This part carries a driven wheel of a robotic mower and closes the housing round its gearmotor. We need 40,000 a year, two per machine.

Datum: the housing's outer face, z 0 on the shaft's axis, z outward, mm.

Housing: bore 47, with a 52.4 counterbore 1.55 deep for an O-ring 47 × 2. It takes 4.2 screws at (±19, ±23).

Gearbox: 42 across, its face at z 0, with a pilot 23.7 across to z 2. Four M3 threads lie on a 36 circle, on the axes. Flange sealant goes between its face and this part, round the screws. Shaft 12.

Bearings and seal: two 6901 (12 × 24 × 6), and a lip seal 12 × 26 × 5 outside them. The first bearing rests on the pilot.

Wheel: its hub begins at z 30. It loads the shaft with 140 N at z 43 and turns it with up to 8 N m. Mud and hose water reach the outside.

The bearings must take the wheel's load so that the gearbox does not. In the 30 mm available I put them at z 2 to 8 and 16 to 22, with the seal outside them. Centres 14 mm apart give 140 × 38 / 14 = 380 N on the outer one and 240 N on the inner.

PA6-GF30 holds bearing seats and screws under steady load better than polypropylene would. Where the tube meets the plate, 140 N × 40 mm on a section of 30.2 over 24 mm gives about 3.4 MPa. Four ribs help there.

It is injection moulded with a core pin from each side. A shoulder between the bearings separates the two pins, and each seat is 0.1 mm under size for a press fit. The plate is 56 mm across and 3 mm thick. A spigot reaches 4 mm into the housing, centres the flange and backs the O-ring, which is squeezed from 2 to 1.55 mm. The four M3 holes pass the plate inside the O-ring, so only the sealant on the gearbox's face keeps water out there; it must surround each hole.

CAD program (build123d, mm):

```python
"""Drive flange."""

import math
from functools import cache
from build123d import *

WALL = 3
CLEAR = 4.5
BEARING_PRESS = 0.1
DRIVE_BORE = 47
MOTOR_SCREWS = [(x, z) for x in (-19, 19) for z in (-23, 23)]


def tan(degrees):
    return math.tan(math.radians(degrees))


def polar(r, degrees, x=0, y=0):
    return x + r * math.cos(math.radians(degrees)), y + r * math.sin(math.radians(degrees))


def oblong(length, width, r, x=0, y=0):
    return [(x + sx * length / 2, y + sy * width / 2, r) for sx, sy in ((1, 1), (-1, 1), (-1, -1), (1, -1))]


def shifted(corners, by, keep_radii=False):
    """The counter-clockwise outline with each side moved inward by one distance, or by one for each side."""
    by = by if isinstance(by, list) else [by] * len(corners)
    moved = []
    for k, (x, y, r) in enumerate(corners):
        here = Vector(x, y)
        a, b = (here - Vector(corners[k - 1][:2])).normalized(), (Vector(corners[(k + 1) % len(corners)][:2]) - here).normalized()
        turn = a.cross(b).Z
        there = here + (b * by[k - 1] - a * by[k]) / turn
        moved.append((there.X, there.Y, r if keep_radii or not r else max(r - math.copysign(1, turn) * by[k], 0.5)))
    return moved


def outline(corners, z=0):
    """A closed wire of lines and corner arcs."""
    turns = []
    for k, (x, y, r) in enumerate(corners):
        here = Vector(x, y, z)
        a, b = ((Vector(*corners[j % len(corners)][:2], z) - here).normalized() for j in (k - 1, k + 1))
        half = math.radians(a.get_angle(b)) / 2
        turns.append((here + a * r / math.tan(half), here + (a + b).normalized() * (r / math.sin(half) - r), here + b * r / math.tan(half)))
    edges = []
    for (start, middle, end), after in zip(turns, turns[1:] + turns[:1]):
        if (start - end).length > 1e-6:
            edges.append(Edge.make_three_point_arc(start, middle, end))
        edges.append(Edge.make_line(end, after[0]))
    return Wire(edges)


def tiers(corners, steps):
    """A body over an outline; steps are (z, how far the outline is moved inward there)."""
    return Solid.make_loft([outline(shifted(corners, by), z) for z, by in steps], ruled=True)


def drafted(corners, z0, z1, draft=1.0, inset=0.0):
    """The outline at z0, drawn to z1 and narrowing on the way."""
    return tiers(corners, [(z0, inset), (z1, inset + abs(z1 - z0) * tan(draft))])


def prism(corners, z0, z1):
    return Solid.extrude(Face(outline(corners, z0)), (0, 0, z1 - z0))


def post(x, y, z0, z1, d, draft=0.5):
    """A round post, or the pin of a cored hole: d across at its tip z1, growing toward its root z0."""
    at = Plane((x, y, z0), z_dir=(0, 0, z1 - z0))
    if not draft:
        return Solid.make_cylinder(d / 2, abs(z1 - z0), at)
    return Solid.make_cone(d / 2 + abs(z1 - z0) * tan(draft), d / 2, abs(z1 - z0), at)


def bore(x, y, z0, z1, d):
    return post(x, y, z0, z1, d, 0)


def turned(profile, x=0, y=0):
    """A profile of (radius, z) or (radius, z, corner radius), revolved about the upright through x, y."""
    return Solid.revolve(Face(outline([(*p, 0)[:3] for p in profile])).moved(Location(Plane.XZ)), 360, Axis.Z).moved(Pos(x, y))


def fin(a, b, root, tip, thick=1.8):
    """A rib from a to b in plan, thick at its free edge and drafted toward its root."""
    run = Vector(b) - Vector(a)
    at = Location((Vector(a) + Vector(b)) / 2, (0, 0, math.degrees(math.atan2(run.Y, run.X))))
    return drafted(oblong(run.length, thick, 0), tip, root, -0.5).moved(at)


GEARBOX_SCREWS = [polar(18, 90 * k) for k in range(4)]


@cache
def make_drive_flange():
    """z points outward from the housing's outer face. It holds two bearings 6901 and a lip seal."""
    seat = (24 - BEARING_PRESS) / 2
    with BuildPart() as flange:
        add([bore(0, 0, 0, WALL, DRIVE_BORE + 9), prism(oblong(48, 56, 5), 0, WALL), post(0, 0, 1, 27, 29.8)])
        add(turned([(21.15, 1), (21.25, -4), (DRIVE_BORE / 2 - 0.6, -4), (DRIVE_BORE / 2 - 0.1, -3.4), (DRIVE_BORE / 2 - 0.1, 1)]))
        add([fin(polar(14, turn), polar(22, turn), 1, 13) for turn in (45, 135, 225, 315)])
        add(turned([(0, 0), (12.4, 0), (seat, 0.5), (seat, 8), (10.65, 8), (10.85, 16), (seat, 16), (seat, 22), (12.85, 22), (12.93, 26.5), (13.4, 27), (0, 27)]), mode=Mode.SUBTRACT)
        add([bore(x, y, 0, WALL, CLEAR) for x, y in MOTOR_SCREWS] + [bore(x, y, 0, WALL, 3.4) for x, y in GEARBOX_SCREWS], mode=Mode.SUBTRACT)
    return flange.part


result = make_drive_flange()
```
